- The catch behind which a quarter-turn latch pulls down the lid of an outdoor electrics box.
- Datum: the inside face of the box's front wall, and the underside of the closed lid.
- The latch's cam is a flat steel finger, 20 mm wide, turning about a vertical axis 41.1 mm from the wall. When shut it points at the wall and ends 11.1 mm from it.
- The cam's top face must bear 14 mm below the lid. Its ramped side edge arrives first.
- Load: 150 N upward, if someone lifts the locked lid.
- The wall is 1.9 mm aluminium and must stay rain-tight.
- Opened several times a day, in damp air.
- 120 a year.

A steel cam scraping under the catch every day would soon wear through paint and into aluminium, so this is 304 stainless, 1.9 mm thick, laser-cut and bent once into an angle.

The shelf reaches 14.1 mm from the wall and overlaps the cam's tip by 3 mm. Lifting the lid with 150 N bends it over about 11 mm: 1.6 N m on a 50 mm width, or 53 MPa, against a yield above 200.

The turning cam first meets the shelf's edge about 14 mm from the middle. The edge is straight to 19 mm, where the 6 mm corners begin, so the ramp never catches a corner.

The other leg hangs 22 mm down the wall. Its two 4.2 mm holes, 30 mm apart, are for closed-end rivets, which keep the wall tight. They sit 15 mm below the shelf's top, under the cam's path.

The part in build123d (millimetres):

```python
"""Latch keeper."""

import math
from functools import cache
from build123d import *

THIN = 1.9
MID = 3.04
THICK = 4.76
HEAVY = 6.35
BEND_R = {THIN: 2, MID: 4, THICK: 6, HEAVY: 10}
RIVET_HOLE = 4.2
BOX_L = 300
BOX_H = 260
LID_GAP = 3.5
LATCH_X = 257
CAM_Z = -17
CAM_REACH = 30
KEEPER_W = 50
KEEPER_LAP = 3
KEEPER_DROP = 22
KEEPER_PITCH = 30
KEEPER_Z = BOX_H + LID_GAP + CAM_Z + MID + THIN


def tan(angle):
    return math.tan(math.radians(angle))


X, Y, Z = Vector(1, 0, 0), Vector(0, 1, 0), Vector(0, 0, 1)
SIDES = (-1, 1)  # right, left


def on(point, z=Z, x=None):
    """A place at a point, with its z axis that way."""
    return Location(Plane(origin=point, z_dir=z, x_dir=x if x is not None else (Y if abs(Vector(z).X) > 0.99 else Y.cross(Vector(z)) if abs(Vector(z).Y) < 0.99 else X)))


def outline(points):
    """A closed sketch. A corner (x, y, r) is rounded, or chamfered if r is negative."""
    with BuildSketch() as sketch:
        Polygon(*[p[:2] for p in points], align=None)
        for x, y, r in (p for p in points if len(p) > 2):
            corner = sketch.vertices().sort_by_distance((x, y, 0))[0]
            fillet(corner, r) if r > 0 else chamfer(corner, -r)
    return sketch.sketch


def symmetric(half):
    """The whole outline, from the corners of its right half."""
    return [*half, *[(-p[0], *p[1:]) for p in reversed(half)]]


def wall(plane, points, t):
    extrude(plane * outline(points), amount=t, dir=plane.z_dir)


def setback(t, angle=90):
    """From the outside corner of a bend to where its radius begins."""
    return (BEND_R[t] + t) * tan(angle / 2)


def fold(plane, p, q, angle, t):
    """Bends a sheet up along its edge p-q. Gives the next wall's plane: origin in the middle of the bend's end, y outward."""
    a, b, n = plane.from_local_coords(p), plane.from_local_coords(q), plane.z_dir
    centre, along = (a + b) / 2 + n * (t + BEND_R[t] if angle > 0 else -BEND_R[t]), (a - b).normalized()
    axis = Axis(centre, along if angle > 0 else -along)
    revolve(Face(Wire.make_polygon([a, b, b + n * t, a + n * t])), axis, abs(angle))
    return Plane(origin=centre + ((a + b) / 2 - centre).rotate(axis, abs(angle)), x_dir=along, z_dir=n.rotate(axis, abs(angle)))


def flange(plane, p, q, angle, t, length, corner=3):
    """A bend with a plain wall after it."""
    half, beyond = math.dist(p, q) / 2, fold(plane, p, q, angle, t)
    wall(beyond, symmetric([(half, 0), (half, length, corner) if corner else (half, length)]), t)
    return beyond


def holes(d, places, depth):
    with Locations(*places):
        Hole(d / 2, depth)


KEEPER_RIVETS = [on((BOX_L, s * KEEPER_PITCH / 2, KEEPER_Z - KEEPER_DROP + 7), X) for s in SIDES]


@cache
def make_latch_keeper():
    """An angle inside the front wall; y runs away from that wall, z down from its top."""
    s, reach = setback(THIN), BOX_L - THIN - LATCH_X - CAM_REACH + KEEPER_LAP
    with BuildPart() as part:
        wall(Plane.XY, symmetric([(KEEPER_W / 2, s), (KEEPER_W / 2, reach, 6)]), THIN)
        flange(Plane.XY, (-KEEPER_W / 2, s), (KEEPER_W / 2, s), 90, THIN, KEEPER_DROP - s)
        holes(RIVET_HOLE, [on((p.position.Y, 0, KEEPER_Z - p.position.Z), Y) for p in KEEPER_RIVETS], THIN)
    return part.part


result = make_latch_keeper()
```
